Six sauce boxes per machine stand side by side in pairs, and each needs something to pull it out by. 3,000 a year.

The box is clear copolyester, 62 mm wide and 93 mm high, with 65 mm from one box to the next. Datum: the centre of its front face, 47 mm above its floor. The front is flat over the middle 46 mm, then rounds away. Its bottom edge is rounded to 3 mm. The lid begins 46 mm above the datum and the shelf lies 47 mm below it. A door pane stands about 17 mm in front.

A full box weighs about 1 kg, and its coupling lets go at 20 N, so allow a 40 N pull. Fingers are wet or gloved. The sauce level has to remain readable from the front. The box goes through hot washing with this part attached, and no crevice may open where they join.

There are only 3 mm between boxes, so the finger room has to come out of the grip itself. I cut a notch 11 mm deep into each side, 34 mm high at its mouth and 18 mm at its root. Thumb and finger pinch the 23 mm waist, and the waists of two neighbours are 42 mm apart. 

The rest keeps to the flat of the front: 45 x 86 mm, which leaves 20 mm to the next grip, 3 mm to the lid and 4 mm to the shelf. It stands out 10 mm, enough for a fingertip and still about 6 mm short of the pane.

It is a hollow cup with 2 mm walls, because a solid block would sink and cloud. Its rim is welded to the box, which calls for the same copolyester and keeps the level visible. All 265 mm of rim lie on the flat front; at 2 mm width, 40 N is 0.08 MPa. The weld shuts air in: heated from 20 to 80 °C in the wash, it gains 0.02 MPa and presses on 27 cm² with about 56 N, which is 0.11 MPa on the weld.

It is injection moulded, parted at the rim, with about 1° of draft. The weld is ultrasonic: the pointed ridge that starts the melt, about 0.5 mm wide and 0.4 mm high along the middle of the rim, is left off the model and must be cut into the mould. The rim ends 0.5 mm inside the box's rounded corners and 1 mm above its rounded bottom edge, so it is welded all round and leaves no crevice. A grip that filled the front, at 63 x 90 mm, would stand 3 mm and more off the rounded corners and let sauce and wash water into the hollow cup; its lower rim would also run 1 mm on to the rounded bottom edge.

The model, in CadQuery:

```python
"""Liquid grip."""

import math
import cadquery as cq

BOX_T = 2
BOX_EDGE = 3
GRIP = (45, 86, 10)  # within the flat of the box's front, so that the rim is welded all round
GRIP_NOTCH = (11, 17, 9)


def shape(points, radii, inset, z):
    """Wire at height z: an anticlockwise polygon with rounded corners, drawn in by inset."""
    points, path = [cq.Vector(*p) for p in points], []
    for k, p in enumerate(points):
        a = (p - points[k - 1]).normalized()
        b = (points[(k + 1) % len(points)] - p).normalized()
        turn = math.atan2(a.cross(b).z, a.dot(b))
        left = cq.Vector(-a.y - b.y, a.x + b.x).normalized()
        p = p + left * (inset / math.cos(turn / 2))
        r = radii[k] - math.copysign(1, turn) * inset
        reach = r * math.tan(abs(turn) / 2)
        middle = p + left * math.copysign(r / math.cos(turn / 2) - r, turn)
        path.append((p - a * reach, middle, p + b * reach))
    last = path[-1][2]
    outline = cq.Workplane("XY", origin=(0, 0, z)).moveTo(last.x, last.y)
    for start, middle, end in path:
        outline = outline.lineTo(start.x, start.y).threePointArc((middle.x, middle.y), (end.x, end.y))
    return outline.close().val()


def plug(outline, wall, depth):
    """A drafted solid with rounded edges at its closed end."""
    height = depth - wall
    low = shape(*outline, wall, 0)
    high = shape(*outline, wall + 0.02 * height, height)
    body = cq.Workplane(obj=cq.Solid.makeLoft([low, high], True))
    return body.faces(">Z").edges().fillet(BOX_EDGE - wall)


def grip(outline, depth):
    """A shallow cup, its rim on z = 0, welded to the front of a box."""
    return plug(outline, 0, depth).cut(plug(outline, BOX_T, depth))


def make_liquid_grip():
    (x, y), (deep, mouth, root) = (GRIP[0] / 2, GRIP[1] / 2), GRIP_NOTCH
    right = [(x, -y), (x, -mouth), (x - deep, -root), (x - deep, root), (x, mouth), (x, y)]
    return grip((right + [(-u, -v) for u, v in right], [7, 4, 1, 1, 4, 7] * 2), GRIP[2])


result = make_liquid_grip()
```
